- Small pinion of a servo's most highly stressed gear mesh; 50,000 a year.
- Datum: upper face of the brass wheel that drives it. That wheel's hub is 2.0 mm thick with a 2.59 mm bore.
- It turns on a fixed, hardened steel pin, Ø1.5 m6, and is lowered onto it with the brass wheel foremost.
- It drives a steel wheel: 49 teeth, module 0.3, 25°, shift -0.2, 9.0 mm away, lying from 0.6 to 3.4 mm above the datum. Reduction 49:11.
- A fixed face lies 3.65 mm above the datum; the gear needs 0.15 mm of end play there.
- Torque 0.15 N m at stall; up to 610 rpm at 6 V, greased.

Eleven teeth on a 1.5 mm pin leave little metal: between the 2.67 mm root circle and the bore the rim is 0.57 mm. The mesh force, with friction still to be overcome, is 0.15 N m / 1.65 mm = 91 N on a 2.8 mm face, some 220 MPa at the root before the notch is counted. That calls for steel, and since these teeth work 4.5 times as often as the wheel's, they are case-hardened to 58 HRC.

The blank is turned from 16MnCr5 bar, reamed, hobbed and then hardened. We can't grind so fine a bore afterwards, so it is reamed to 1.53; the extra play allows for the quench and for the wheel's press.

The teeth are 3.5 mm long: they span the steel wheel and stop 0.15 short of the fixed face. A knurled stub, Ø2.6 x 2, bites into the brass. The bore's 0.3 mm lead-in is at the stub, which meets the pin first.

The model, in CadQuery:

```python
"""Second pinion, drawn upside down: z = 0 is the free end of the teeth, the brief's datum lies at z = 3.5, and the stub points up."""

import math
import cadquery as cq

PIN_CENTRES = 9
TIP_CLEARANCE = 0.09  # at the least
LEAD_IN = 0.3
CLEAR = 0.25
HARD_RUNNING_PLAY = 0.03  # the steel pinion's is reamed before hardening, with room for the quench and its wheel's press
END_PIN_D = 1.5
STACK_FLOAT = 0.3
THRUST_GAP = STACK_FLOAT / 3  # under, between and over the two gears on the steel wheel's pin
WHEEL_GAP = CLEAR + 2 * THRUST_GAP + STACK_FLOAT / 2
WHEEL_3_T = 2.8
STUB_2_D = 2.6
STUB_3_L = WHEEL_3_T + 0.15  # the stub that carries the steel wheel stands 0.15 proud above it, and takes the thrust
HAT_ROOF = 2
TOOTH_CHAMFER, EDGE_BREAK = 0.15, 0.1
PINION_2_L = WHEEL_GAP + STUB_3_L + THRUST_GAP - STACK_FLOAT / 2


def polar(radius, angle):
    return radius * math.cos(angle), radius * math.sin(angle)


def involute(angle):
    return math.tan(angle) - angle


def pinion_tip_d(centres, module, pressure_angle, pinion, wheel, shift):
    """Where the centres are spread or the teeth are fine, the tips are turned down to keep their clearance."""
    angle, teeth = math.radians(pressure_angle), pinion + wheel
    working = math.acos(module * teeth / 2 * math.cos(angle) / centres)
    shifts = teeth * (involute(working) - involute(angle)) / (2 * math.tan(angle))
    trim = shifts - (centres / module - teeth / 2) + max(TIP_CLEARANCE / module - 0.25, 0)
    return round(module * (pinion + 2 + 2 * (shift - trim)), 2)


def gear_outline(module, pressure_angle, teeth, shift, thinning, tip_d):
    """Involute spur teeth, the first one on +x. The hob's root fillets are left out"""
    angle = math.radians(pressure_angle)
    pitch, tip = module * teeth / 2, tip_d / 2
    base, root = pitch * math.cos(angle), pitch - (1.25 - shift) * module
    thickness = module * (math.pi / 2 + 2 * shift * math.tan(angle)) - thinning

    def half(radius):
        return thickness / (2 * pitch) + involute(angle) - involute(math.acos(min(base / radius, 1)))

    flank = [base + (tip - base) * share for share in (0, 0.05, 0.15, 0.4, 0.7, 1)]
    step = 2 * math.pi / teeth
    outline = cq.Workplane("XY").moveTo(*polar(root, -half(base)))
    for k in range(teeth):
        a = k * step
        outline = (
            outline.lineTo(*polar(base, a - half(base)))
            .spline([polar(r, a - half(r)) for r in flank[1:]], includeCurrent=True)
            .threePointArc(polar(tip, a), polar(tip, a + half(tip)))
            .spline([polar(r, a + half(r)) for r in flank[-2::-1]], includeCurrent=True)
            .lineTo(*polar(root, a + half(base)))
            .threePointArc(polar(root, a + step / 2), polar(root, a + step - half(base)))
        )
    return outline.close()


module, pressure_angle = 0.3, 25
pinion, wheel = 11, 49
shift, thinning = 0.2, 0.02
tip_d = pinion_tip_d(PIN_CENTRES, module, pressure_angle, pinion, wheel, shift)

length = PINION_2_L
stub_d = STUB_2_D
top = length + HAT_ROOF
bore_d = END_PIN_D + HARD_RUNNING_PLAY

# The half section of the turned blank, from (diameter, height) corners.
blank = [
    # The free end of the teeth is chamfered, to slide into mesh.
    (tip_d - 2 * LEAD_IN, 0),
    (tip_d, LEAD_IN),
    (tip_d, length - TOOTH_CHAMFER),
    (tip_d - 2 * TOOTH_CHAMFER, length),
    # stub
    (stub_d, length),
    (stub_d, top - EDGE_BREAK),
    (stub_d - 2 * EDGE_BREAK, top),
    # A through bore with its chamfers, from top to bottom.
    (bore_d + 2 * LEAD_IN, top),
    (bore_d, top - LEAD_IN),
    (bore_d, EDGE_BREAK),
    (bore_d + 2 * EDGE_BREAK, 0),
]

# What the hob or cutter takes from a blank: all that lies outside the teeth.
teeth = gear_outline(module, pressure_angle, pinion, shift, thinning, tip_d).extrude(length)
gaps = cq.Workplane("XY").circle(tip_d / 2 + 1).extrude(length).cut(teeth)

result = (
    cq.Workplane("XZ")
    .polyline([(d / 2, z) for d, z in blank])
    .close()
    .revolve(360, (0, 0, 0), (0, 1, 0))
    .cut(gaps)
)
```
